A worm gearbox in the robot's wrist is filled with soft polyglycol grease, and its end cap needs a seal.

Measured from the gearbox's axis, the cavity is 84 mm across. Round it lies a flat ledge, in a recess 99 mm across and 3 mm deep. The cap's rim seats metal to metal on the housing, and its spigot then stops 0.8 mm above the ledge. Six M3 screws pass through the ledge on a 91 mm circle, the first at 30° and the rest every 60°.

There is no pressure, but the arm works in any position, in rain and in frost. The cap comes off for service. 20 a year.

Polyglycol grease decides the rubber. EPDM stands it, and stands weather and frost too; in a mineral grease it would swell.

The cap leaves a fixed 0.8 mm, so 1 mm sheet is squeezed by a fifth, however hard the screws are tightened. The ring is 98 mm outside, which leaves 0.5 mm all round in the recess for the rubber to spread. Inside it follows the cavity's 84 mm.

The screw holes are 3.1 mm, close round the threads, because grease could otherwise creep out along them. They lie in the middle of the 7 mm band, with nearly 2 mm of rubber on either side. Laser cutting from sheet needs no die for so few pieces.

The model, in CadQuery:

```python
"""Worm gasket."""

import cadquery as cq

RECESS_D = 99
WORM_CAVITY_D = 84
WORM_CAP_R = 45.5
GASKET_T = 1

result = (
    cq.Workplane("XY")
    .circle(RECESS_D / 2 - 0.5)
    .circle(WORM_CAVITY_D / 2)
    .polarArray(WORM_CAP_R, 30, 360, 6)
    .circle(3.1 / 2)
    .extrude(GASKET_T)
)
```
